This cover closes the top of a small quadcopter and is the seat for its 79 g battery pack, which is pushed down onto a plug by hand. Datum: aircraft centre at floor level, nose to -y, mm.
- Lies on a plate with its top at z 37, 2.5 thick, whose side tabs end at x ±30.7, where the struts begin. M2 screws: (±15, 67.7) and (±28.4, 0) from above, (±8.5, -36) from below.
- Pack: 34.6 wide, y -30 to 44.6, underside z 43.6. It has a rail 1.8 wide on each side at y 7.3, out to x ±19, and two slots in its floor, 2.6 wide and 4.8 long, at y -11.5 and 32 for locating it. A foam pad, 18 × 8 × 1.5, is stuck on the cover at (0, 24) and carries the pack's tail, squeezed to 1.
- Power plug, 10.2 × 5.2, at (0, -24.5), top z 50.4. It must carry no side load.
- Two sprung sliders, 6 wide, lie on the plate along y 0 and hook the pack at x ±14.9.
- Satellite receiver, 15 × 15 × 5, under the tail at y 59.5.
- The hull's two side struts are open on top, from z 34.5 at x ±31.3 down to z 22 at x ±56, and must be closed. Propeller ducts of radius 33.5 about (±39.6, ±39.6) stay free.
- Camera bracket on top at z 51, M2 at (±8.5, -36); 9 N forward at z 64.

Volume: 10,000 a year, moulded without side slides if possible.

Pushing a pack onto a plug by feel needs guidance long before contact. On each side a fin rises to z 63 with a flared groove for the pack's rail. The rail enters about 12 mm before the plug meets the pack. At the bottom two keys, 2.4 × 4 mm with 0.1 mm of play on each flank, take the loads from left and right. The rails in their grooves, with 0.125 mm, take those from front and rear.

The shell is one PA6 moulding with 1.2 mm walls. All its features run upright, so the mould needs no slide. The deck is at z 42.6, and two feet 1 mm high carry the pack's nose. Tunnels under the deck hold the sliders' springs, and ribs guide the sliders.

The front rises into a bulkhead with posts that are fixed from below and take the bracket's screws above. For 9 N at 27 mm over the plate, with the front edge 9 mm ahead of the screws, each screw sees about 13 N. A hump at the tail covers the satellite receiver, and caps close the hull's struts.

Deck, tail and the flat ears beside the deck overhang the ducts only where the plate under them does so too. The ears carry the screws at x ±28.4, and end in front on a line from (±23.2, -10.8) to (±31.2, -6.8), as they do at the rear. Ears that ran forward to y -38 and out to x ±26.2 would cover about 240 mm² more, 7% of each front duct.

CAD program (CadQuery, mm):

```python
"""Top shell."""

import math
import cadquery as cq

MOTOR_XY = 39.6                       # half the spacing of the motors
DUCT_R = 33.5                         # 1.75 of tip gap
CORNER_X, CORNER_Y = 15, 67.7         # screws through cover, plate and body into the guards
STRUT_SCREW_X = 28.4
BULKHEAD_SCREW = (8.5, -36)
Z_WING, Z_PLATE, PLATE_T = 33, 34.5, 2.5
Z_TOP = Z_PLATE + PLATE_T
Z_SEAT = 42.6
WALL, FLANGE, DRAFT = 1.2, 1.3, 0.6
PLAY = 0.2                            # between mouldings
M2_CLEAR = 2.2
INSERT_D, INSERT_L, BOSS_R = 3, 3, 2.6
GUARD_TAB_X = 56.6
STRUT_STEP_X = GUARD_TAB_X - PLAY
STRUT_TOP = [(STRUT_STEP_X - 0.1, 22), (53, 22.6), (44.8, 26.2), (31.3, Z_PLATE)]
RIB_T = 0.9
TAB_X = 30.7
TAIL = [(6.2, 45), (20.3, 57), (20.3, 69), (18.5, 70.9), (12.5, 70.9), (8.9, 79)]
DECK = [(6, -45.2), (11.5, -39.7), (11.5, -21.8), (23.2, -10.8), (23.2, 10.8), (11.5, 21.8), (11.5, 39.7), (6.2, 45), (11.9, 50.5), (11.9, 72), (8.9, 79)]
DECK_DRAFT = 2
BULKHEAD = [(Z_SEAT - 1, [(5.7, -44.9), (11.2, -39.5), (11.2, -30.6)]), (51, [(5, -43.4), (10.9, -38.9), (10.9, -31.4)])]
HUMP = [(Z_SEAT - 1, [(6, 45.6), (11.6, 50.8), (11.6, 71.9), (8.7, 78.7)]), (47, [(5.6, 46.4), (11, 51.2), (11, 71.4), (8, 77.2)]), (49.5, [(4.4, 49), (8.8, 52.4), (8.8, 70), (6.4, 74)])]
EAR = [(10, -10.8), (23.2, -10.8), (TAB_X + 0.5, -6.8), (TAB_X + 0.5, 6.8), (23.2, 10.8), (10, 10.8)]      # over the ducts it keeps within the plate's edge
CAP_T = 1.25                                                               # the caps that run down the struts
PLUG_Y = -24.5
XT30 = (10.2, 5.2)
PACK_Z = Z_SEAT + 1
SEAT_FOOT, SEAT_FOOT_AT = (3, 3), (8.5, -27)
KEY = (2.4, 4)
KEY_YS = (-11.5, 32)
KEY_TOP = 46.5
KEY_LEAD = 0.7
RAIL_X = 19
RAIL_Y = 7.3
RAIL_W = 1.8
RAIL_PLAY = 0.125
GUIDE_BASE, GUIDE_IN, GUIDE_TOP, GUIDE_FLARE = (-5, 13), 17.5, 63, 2.5     # the grooves take the rails 12 before the plug is met
CATCH_W = 6
CATCH_TRAVEL = 1.7
POST_IN = 11.5
POST_OUT = 13.5
PAD_IN = 24.9
PAD_OUT = 26.3
BAR_TOP = 39.3
PAD_TOP = 46
PAD_STOP_Y = 2
SPRING_D = 3
SPRING_SEAT = 3.5
SPRING_Z = Z_TOP + SPRING_D / 2 + 0.1
MOUNT_Z = 51
PACK_SPLIT = 63.4


def paired(half):
    """A right half outline and its mirror image about x = 0."""
    return [*half, *[(-x, y) for x, y in reversed(half)]]


def flipped(points, sx=1):
    return [(sx * x, y) for x, y in points]


def grown(points, grow):
    """The corners of an outline after its sides have moved outward by grow."""
    n = len(points)
    turn = math.copysign(1, sum(points[i - 1][0] * points[i][1] - points[i][0] * points[i - 1][1] for i in range(n)))
    out = []
    for i, p in enumerate(points):
        here = cq.Vector(*p)
        a = (here - cq.Vector(*points[i - 1])).normalized()
        b = (cq.Vector(*points[(i + 1) % n]) - here).normalized()
        corner = here + cq.Vector(a.y + b.y, -a.x - b.x) * (turn * grow / (1 + a.dot(b)))
        out.append((corner.x, corner.y))
    return out


def faceted(rows):
    """A solid of flat facets through rows of (z, corners)."""
    rings = [[cq.Vector(x, y, z) for x, y in corners] for z, corners in rows]
    patches = [rings[0], rings[-1]]
    for low, high in zip(rings, rings[1:]):
        for i in range(len(low)):
            a, b, c, d = low[i - 1], low[i], high[i], high[i - 1]
            if abs((b - a).cross(c - a).normalized().dot(d - a)) < 1e-7:
                patches.append([a, b, c, d])
            else:
                patches += [[a, b, c], [a, c, d]] if a.x + b.x > 0 else [[a, b, d], [b, c, d]]
    faces = [cq.Face.makeFromWires(cq.Wire.makePolygon(p, close=True)) for p in patches]
    return cq.Workplane(obj=cq.Solid.makeSolid(cq.Shell.makeShell(faces)).clean())


def tapered(points, z0, z1, angle=0.0, grow=0.0, at=None):
    """An outline drawn from z0 to z1. Its sides lean outward by angle on the way up, and are true to size at height at."""
    slope, at = math.tan(math.radians(angle)), z0 if at is None else at
    return faceted([(z, grown(points, grow + slope * (z - at))) for z in (z0, z1)])


def rectangle(x, y, width, length):
    return [(x - width / 2, y - length / 2), (x + width / 2, y - length / 2), (x + width / 2, y + length / 2), (x - width / 2, y + length / 2)]


def along_y(profile, y0=-100, y1=100):
    """An (x, z) profile drawn from y0 to y1."""
    return cq.Workplane("XZ", origin=(0, y1, 0)).polyline(profile).close().extrude(y1 - y0)


def along_x(profile, x0=-100, x1=100):
    """A (y, z) profile drawn from x0 to x1."""
    return cq.Workplane("YZ", origin=(x0, 0, 0)).polyline(profile).close().extrude(x1 - x0)


def post(x, y, radius, z0, z1, angle, at=None):
    """An upright round; its side leans outward by angle on the way up."""
    slope, at = math.tan(math.radians(angle)), z0 if at is None else at
    return cq.Workplane(obj=cq.Solid.makeCone(radius + slope * (z0 - at), radius + slope * (z1 - at), z1 - z0, cq.Vector(x, y, z0), cq.Vector(0, 0, 1)))


SIDES = (1, -1)


def blister_room(rows):
    """The inside of a raised part of the shell."""
    last = len(rows) - 1
    return [(z - (WALL if k == last else 1 if k == 0 else 0.4), grown(corners, -WALL)) for k, (z, corners) in enumerate(rows)]


def blisters():
    return [[(z, paired(half)) for z, half in rows] for rows in (BULKHEAD, HUMP)]


def shell_room():
    ceiling = Z_SEAT - WALL
    room = tapered(paired(DECK), Z_TOP - 1, ceiling, -DECK_DRAFT, -WALL, at=Z_TOP)
    for rows in blisters():
        room = room.union(faceted(blister_room(rows)))
    for side in SIDES:
        x, y = side * BULKHEAD_SCREW[0], BULKHEAD_SCREW[1]
        room = (
            room.cut(post(x, y, BOSS_R, Z_TOP, MOUNT_Z, DRAFT))
            .union(cq.Workplane(origin=(x, y, Z_TOP - 1)).circle(INSERT_D / 2).extrude(INSERT_L + 1))
            .union(post(x, y, M2_CLEAR / 2, Z_TOP, MOUNT_Z - INSERT_L, -DRAFT, at=MOUNT_Z))
        )
        # the spring's tunnel and seat, and the catch's guide ribs
        tunnel_end = POST_IN - CATCH_TRAVEL - PLAY
        tunnel = rectangle(side * (SPRING_SEAT - 1 + tunnel_end) / 2, 0, tunnel_end - SPRING_SEAT + 1, SPRING_D + 2.2)
        spring = rectangle(side * (SPRING_SEAT + 4), 0, 8, SPRING_D + 0.4)
        room = room.cut(tapered(tunnel, Z_TOP, Z_SEAT, DRAFT, at=SPRING_Z))
        room = room.union(tapered(spring, Z_TOP - 1, Z_TOP + SPRING_D + 0.4, -DRAFT, at=SPRING_Z))
        for sy in SIDES:
            room = room.cut(tapered(rectangle(side * 14, sy * (CATCH_W / 2 + PLAY + 0.5), 5, 0.9), Z_TOP, Z_SEAT, DRAFT))
        room = room.union(
            cq.Workplane(origin=(side * (PAD_OUT + PLAY - 3.5), 0, Z_TOP - 1))
            .rect(7, CATCH_W + 2 * PLAY)
            .extrude(BAR_TOP + PLAY - Z_TOP + 1)
        )
    return room


def cap_underside():
    return [*[(x, z + 0.05) for x, z in STRUT_TOP], (TAB_X + PLAY, Z_PLATE + 0.05)]


def strut_cap(side):
    """A skin that steps off the plate's tab and closes the strut."""
    top = [(TAB_X + PLAY, Z_TOP + FLANGE), (TAB_X + 1.4, Z_TOP + FLANGE), (TAB_X + 1.5, Z_PLATE + 0.8), *[(x, z + CAP_T) for x, z in STRUT_TOP[-2::-1]]]
    cap = along_y(flipped([*top, *cap_underside()], side), -15, 15)
    for sy in SIDES:
        cap = cap.cut(post(side * MOTOR_XY, sy * MOTOR_XY, DUCT_R, 15, 45, DRAFT, at=Z_WING))
    return cap


def rail_outline(side):
    return rectangle(side * (RAIL_X - 1.3), RAIL_Y, 2.6, RAIL_W)


def pack_guide(side):
    """A fin with a groove for the pack's rail; its mouth is flared both ways."""
    foot, half, mouth = Z_SEAT - 0.5, RAIL_W / 2 + RAIL_PLAY + WALL, GUIDE_TOP - GUIDE_FLARE
    return (
        tapered(rectangle(side * (RAIL_X + WALL / 2), RAIL_Y, WALL + 0.2, 40), foot, GUIDE_TOP, -DRAFT, at=GUIDE_TOP)
        .intersect(along_x([(GUIDE_BASE[0], foot), (GUIDE_BASE[1], foot), (RAIL_Y + half + 0.6, GUIDE_TOP), (RAIL_Y - half - 0.6, GUIDE_TOP)]))
        .union(tapered(rectangle(side * (GUIDE_IN + 1), RAIL_Y, 2, 2 * half), foot, GUIDE_TOP, -DRAFT, at=GUIDE_TOP))
        .cut(tapered(rail_outline(side), foot - 1, GUIDE_TOP + 1, DRAFT, RAIL_PLAY, at=PACK_SPLIT))
        .cut(tapered(rail_outline(side), mouth, GUIDE_TOP + 1, 17))
        .cut(along_y(flipped([(GUIDE_IN - 0.4, mouth - 1), (RAIL_X - 0.2, GUIDE_TOP + 0.5), (GUIDE_IN - 0.4, GUIDE_TOP + 0.5)], side)))
    )


def seat_key(y):
    corners = rectangle(0, y, *KEY)
    return faceted([(Z_SEAT - 0.5, grown(corners, 0.02)), (KEY_TOP - 2 * KEY_LEAD, grown(corners, -0.02)), (KEY_TOP, grown(corners, -KEY_LEAD))])


def make_top_shell():
    shell = tapered(paired(DECK), Z_TOP, Z_SEAT, -DECK_DRAFT)
    for rows in blisters():
        shell = shell.union(faceted(rows))
    flange = cq.Workplane(origin=(0, 0, Z_TOP))
    shell = shell.union(flange.polyline(paired(TAIL)).close().extrude(FLANGE))
    for side in SIDES:
        shell = (
            shell.union(flange.polyline(flipped(EAR, side)).close().extrude(FLANGE))
            .union(strut_cap(side))
            .union(pack_guide(side))
            .union(tapered(rectangle(side * SEAT_FOOT_AT[0], SEAT_FOOT_AT[1], *SEAT_FOOT), Z_SEAT - 0.5, PACK_Z, -DECK_DRAFT))
        )
        for sy in SIDES:
            shell = shell.union(
                cq.Workplane(origin=(side * (PAD_IN - CATCH_TRAVEL - 1.7), sy * PAD_STOP_Y, Z_TOP + 1))
                .rect(3.4, RIB_T)
                .extrude(PAD_TOP - Z_TOP - 1)
            )
    for y in KEY_YS:
        shell = shell.union(seat_key(y))
    shell = shell.cut(shell_room())
    shell = shell.cut(
        cq.Workplane(origin=(0, PLUG_Y, Z_SEAT - 2)).rect(XT30[0] + 2 * PLAY, XT30[1] + 2 * PLAY).extrude(3)
    )
    slot_in = POST_IN - CATCH_TRAVEL - PLAY
    slots = (
        cq.Workplane(origin=(0, 0, Z_SEAT - 2))
        .pushPoints([(side * (slot_in + POST_OUT) / 2, 0) for side in SIDES])
        .rect(POST_OUT - slot_in, CATCH_W + 2 * PLAY)
        .extrude(3)
    )
    screws = (
        cq.Workplane(origin=(0, 0, Z_TOP - 1))
        .pushPoints([(side * x, y) for side in SIDES for x, y in ((STRUT_SCREW_X, 0), (CORNER_X, CORNER_Y))])
        .circle(M2_CLEAR / 2)
        .extrude(Z_SEAT - Z_TOP + 1)
    )
    inserts = (
        cq.Workplane(origin=(0, 0, MOUNT_Z - INSERT_L))
        .pushPoints([(side * BULKHEAD_SCREW[0], BULKHEAD_SCREW[1]) for side in SIDES])
        .circle(INSERT_D / 2)
        .extrude(INSERT_L + 1)
    )
    return shell.cut(slots).cut(screws).cut(inserts)


result = make_top_shell()
```
